A robot vacuum's brush roller is driven from one end through a flat gearbox; this is the half that carries the motor. Datum: the roller's axis and the case's face toward the roller, in mm. The motor's axis is 28 ahead and 29 above, with a 10 mm boss and M2.5 screws 16 apart; it gives 8 W and gets warm. Its can is clamped in a saddle on the robot's chassis, 25.2 from the face on the roller's side. Gears turn on 2 mm pins 11.7 ahead and 33.0 above, and 1.7 ahead and 19.9 above; the second gear starts only 6.5 from the face. The roller's socket runs in a bush of 10 × 13 × 4. A cover closes the box at 10.8. A post with a 2.9 mm screw stands 30.5 above the roller's axis, 6.2 out from the face on the roller's side. A jam gives 0.15 N m at the roller, amid hair and grit. Yearly need: 150,000.

In a jam the last gear, 8.8 mm in pitch radius, takes 0.15 / 0.0088 = 17 N, and the idler's pin up to twice that. Hence a stiff closed tray in PA6, which also tolerates the warm motor screwed to it. Floor and walls are 1.7 mm.

- **Pins:** they press into blind seats. The idler sits high, so its pin gets a post that reaches to 6.3 mm and supports it right up to the gear.
- **Bush:** it presses into a boss from inside. The floor's hole is only 10.4 mm, so the wall covers the bush's end and keeps coarse grit out; fine dust and hair can still pass the 0.3 mm gap round the socket.
- **Mounting:** a lug reaches over the post. Together with the motor's clamped can, 28 mm ahead of it, it keeps the case from turning in a jam: 0.15 / 0.028 = 5.4 N at each. Its screw slot is open at the end, so it forms in the direction of draw and needs no slide.

Three ears take the cover's screws. Two plain mould halves part at the rim.

The model, in CadQuery:

```python
"""Roller gear case. The origin is on the roller's axis, in the face toward the roller; x runs to the rear, y down and z into the case."""

import math
import cadquery as cq

DRAFT = 0.6
TAPER = math.tan(math.radians(DRAFT))
SIDES = (-1, 1)                                 # the two sides of an axis
CLEAR = 3.2
SMALL_PILOT = 1.8
PRESS = 0.08                                    # interference of the bush in its boss
PIN_SEAT = 1.97
ROLLER_X = 38
ROLLER_D = 38
ROLLER_Z = ROLLER_D / 2
SOCKET_BUSH = (10, 13, 4)
ROLLER_STAGES = [(0.6, 12, 44), (0.8, 13, 28), (0.8, 28, 22)]  # 6.2 to 1 through an idler
ROLLER_CASE_Y = 80.2
ROLLER_CASE_DEPTH = 10.8
ROLLER_WALL = 1.7
ROLLER_MOTOR = (10, 48)
ROLLER_MOTOR_HOLES = 16
ROLLER_LUG = (ROLLER_X, 74, 49.5)               # top of the post, in the robot's frame: x to the rear, y to the right, z up


def polar(r, angle, about=(0, 0)):
    return about[0] + r * math.cos(math.radians(angle)), about[1] + r * math.sin(math.radians(angle))


def heading(a, b):
    return math.degrees(math.atan2(b[1] - a[1], b[0] - a[0]))


def meet(a, ra, b, rb):
    """The point ra from a and rb from b, on the left of the line from a to b."""
    d = math.dist(a, b)
    return polar(ra, heading(a, b) + math.degrees(math.acos((ra * ra + d * d - rb * rb) / (2 * ra * d))), a)


def centres(stage):
    module, pinion, wheel = stage
    return module * (pinion + wheel) / 2


def tip_r(module, count):
    return module * (count / 2 + 1)


ROLLER_MOTOR_AXIS = (ROLLER_MOTOR[0] - ROLLER_X, ROLLER_Z - ROLLER_MOTOR[1])
IDLER_AXIS = polar(centres(ROLLER_STAGES[2]), -95)
ROLLER_AXES = [ROLLER_MOTOR_AXIS, meet(IDLER_AXIS, centres(ROLLER_STAGES[1]), ROLLER_MOTOR_AXIS, centres(ROLLER_STAGES[0])), IDLER_AXIS, (0, 0)]
ROLLER_MOTOR_TURN = heading(*ROLLER_AXES[:2]) + 90
ROLLER_MOTOR_SCREWS = [polar(s * ROLLER_MOTOR_HOLES / 2, ROLLER_MOTOR_TURN, ROLLER_MOTOR_AXIS) for s in SIDES]
ROLLER_EARS = [(-27.5, -43), (-13.5, -9.5), (6, -33.5)]


def lobes(rounds, blend, z):
    """The outline round a cluster of circles (centre, radius), with the necks between them blended."""
    here, angle, points, seen = min(rounds, key=lambda c: c[0][0] - c[1]), 180, [], []
    while True:
        (a, ra), necks = here, []
        for b, rb in rounds:
            if abs(ra - rb) < math.dist(a, b) < ra + rb + 2 * blend:
                centre = meet(b, rb + blend, a, ra + blend)
                necks.append(((heading(a, centre) - angle) % 360, centre, (b, rb)))
        turn, centre, there = min(necks)
        start, end = polar(ra, angle + turn, a), polar(there[1], heading(there[0], centre), there[0])
        via = polar(ra, angle + turn / 2, a)
        if (here, there) in seen:
            break
        seen.append((here, there))
        points += [via, start, polar(blend, heading(centre, ((start[0] + end[0]) / 2, (start[1] + end[1]) / 2)), centre), end]
        here, angle = there, heading(there[0], centre)
    ring = [cq.Vector(x, y, z) for x, y in [*points[1:], via, points[1]]]
    return cq.Wire.assembleEdges([cq.Edge.makeThreePointArc(*ring[i:i + 3]) for i in range(0, len(ring) - 2, 2)])


def drafted_lobes(rounds, blend, z0, z1):
    """A block with the outline of lobes at z0, narrowing by the draft to z1."""
    inset = abs(z1 - z0) * TAPER
    sections = [lobes(rounds, blend, z0), lobes([(c, r - inset) for c, r in rounds], blend + inset, z1)]
    return cq.Workplane(obj=cq.Solid.makeLoft(sections, True))


def turned(profile, places):
    """Revolves a profile of (radius, z) about upright axes."""
    solid = cq.Workplane("XZ").polyline(profile).close().revolve(360, (0, 0), (0, 1)).val()
    return cq.Workplane("XY").pushPoints(places).eachpoint(lambda loc: solid.moved(loc))


def bosses(places, d, z0, z1):
    """Drafted posts that stand on z0 and are d across at z1."""
    return turned([(0, z0), (d / 2 + abs(z1 - z0) * TAPER, z0), (d / 2, z1), (0, z1)], places)


def holes(places, d, z0, z1, lead=0.3, taper=TAPER):
    """Cored holes from their mouth at z0 to z1, with a lead-in."""
    way, end = math.copysign(lead, z1 - z0), d / 2 - taper * abs(z1 - z0)
    return turned([(0, z0), (d / 2 + lead, z0), (d / 2, z0 + way), (end, z1), (0, z1)], places)


def seats(places, d, z0, z1, lead=0.3):
    """Holes without draft, for pins, bushes and shafts."""
    return holes(places, d, z0, z1, lead, 0)


CAP_FOOT = 2.5


def roller_rounds(grow):
    radii = [11.3, tip_r(*ROLLER_STAGES[0][::2]) + 0.6, tip_r(*ROLLER_STAGES[1][::2]) + 0.6, tip_r(*ROLLER_STAGES[2][::2]) + 0.7]
    return [(axis, r + grow) for axis, r in zip(ROLLER_AXES, radii)]


part = drafted_lobes(roller_rounds(ROLLER_WALL) + [(ear, 3) for ear in ROLLER_EARS], 1.5, ROLLER_CASE_DEPTH, 0)
part = part.cut(drafted_lobes(roller_rounds(0), 3.2, ROLLER_CASE_DEPTH + 0.1, ROLLER_WALL))

seat, screw_at = ROLLER_Z - ROLLER_LUG[2] + 0.04, ROLLER_LUG[1] - ROLLER_CASE_Y
foot = CAP_FOOT + 0.08
part = part.union(
    cq.Workplane("XY").center(0, seat - foot / 2).rect(7.6, foot)
    .extrude(3.5 - screw_at, taper=DRAFT).mirror("XY")
)
part = part.cut(
    cq.Workplane("XY", origin=(0, seat - 1.5, screw_at - 3.6)).rect(3.3, 5)
    .extrude(3.6 + CLEAR / 2, taper=DRAFT)
)

part = part.union(cq.Workplane("XY", origin=(*ROLLER_AXES[1], 1)).circle(4.6 / 2).extrude(1.3))
part = part.union(cq.Workplane("XY", origin=(*ROLLER_AXES[2], 1)).circle(4.4 / 2).extrude(5.3, taper=DRAFT))
part = part.cut(seats(ROLLER_AXES[1:2], PIN_SEAT, 2.3, 0.8, 0.2))
part = part.cut(seats(ROLLER_AXES[2:3], PIN_SEAT, 6.3, 0.8, 0.2))
part = part.union(bosses([(0, 0)], SOCKET_BUSH[1] + 3.6, 1, ROLLER_WALL + SOCKET_BUSH[2]))
part = part.cut(seats([(0, 0)], SOCKET_BUSH[1] - PRESS, ROLLER_WALL + SOCKET_BUSH[2], ROLLER_WALL))

part = part.cut(cq.Workplane("XY", origin=(0, 0, -1)).circle((SOCKET_BUSH[0] + 0.4) / 2).extrude(4))   # the wall keeps coarse grit from the bush
part = part.cut(cq.Workplane("XY", origin=(*ROLLER_MOTOR_AXIS, -1)).circle(10.1 / 2).extrude(4))
part = part.cut(cq.Workplane("XY", origin=(0, 0, -1)).pushPoints(ROLLER_MOTOR_SCREWS).circle(2.7 / 2).extrude(4))
part = part.cut(holes(ROLLER_EARS, SMALL_PILOT, ROLLER_CASE_DEPTH, 1.5, 0.2))

result = part
```
